Design the line between a cylinder's valve block and the port at one of its heads.

- It ends in two cutting-ring couplings for 12 mm tube, ISO 8434-1, that face each other. Their inner stops are 164 mm apart.
- The two coupling axes are parallel, but 14 mm out of line.
- Each coupling covers 15 mm of the line from its stop. Its nut must slide back before tightening, and the cutting ring needs round, straight tube.
- It carries up to 23 L/min of hydraulic oil both ways.
- The safety valves that hold the platform up sit upstream, so this line must not fail. It sees up to 315 bar when the cylinder is locked.
- Valve block and head are fixed to the same barrel and don't move against each other. The head's coupling sits in a port block of its own, which is slid onto the line's end and then screwed to the head.

The yearly need is 240.

Nothing moves between the two ends, so a rigid steel tube does the job, and it is safer than a hose in a line that holds the load.

The tube is seamless, 12 x 1.5 mm. At 315 bar its wall sees 31.5 x 10.5 / (2 x 1.5) = 110 MPa, under half of S235's yield. Through the 9 mm bore 23 L/min flows at 6 m/s, acceptable over so short a length.

Two opposite bends of 10 degrees make up the 14 mm of offset. Steeper bends would shorten the slanted middle, but such slight ones hardly flatten the tube. Their radius of 30 mm is two and a half times the diameter.

About 40 mm stays straight at each end. The coupling takes 15 mm of it, and the rest is room to slide the nut back.

Both ends are alike, so the tube can't be fitted the wrong way round.

CAD program (build123d, mm):

```python
"""Transfer tube."""

import math
from build123d import *

VALVE_BLOCK_L = 96
TUBE_X = 70
PORT_BLOCK = 48
PORT_REACH = 258
PORT_X = 56
TUBE_D = 12
TUBE_WALL = 1.5
TUBE_BEND_R = 30
TUBE_BEND = 10
TUBE_STOP = 11
TUBE_SPAN = PORT_REACH - PORT_BLOCK / 2 - VALVE_BLOCK_L / 2 - 2 * TUBE_STOP
TUBE_SLANT = (TUBE_X - PORT_X - 2 * TUBE_BEND_R * (1 - math.cos(math.radians(TUBE_BEND)))) / math.sin(math.radians(TUBE_BEND))
TUBE_END = (TUBE_SPAN - TUBE_SLANT * math.cos(math.radians(TUBE_BEND))) / 2 - TUBE_BEND_R * math.sin(math.radians(TUBE_BEND))

knee, step = TUBE_END + TUBE_BEND_R * math.tan(math.radians(TUBE_BEND / 2)), PORT_X - TUBE_X
with BuildPart() as tube:
    with BuildLine() as path:
        FilletPolyline((0, 0, 0), (0, 0, knee), (step, 0, TUBE_SPAN - knee), (step, 0, TUBE_SPAN), radius=TUBE_BEND_R)
    with BuildSketch():
        Circle(TUBE_D / 2)
        Circle(TUBE_D / 2 - TUBE_WALL, mode=Mode.SUBTRACT)
    sweep(path=path.line)

result = tube.part
```
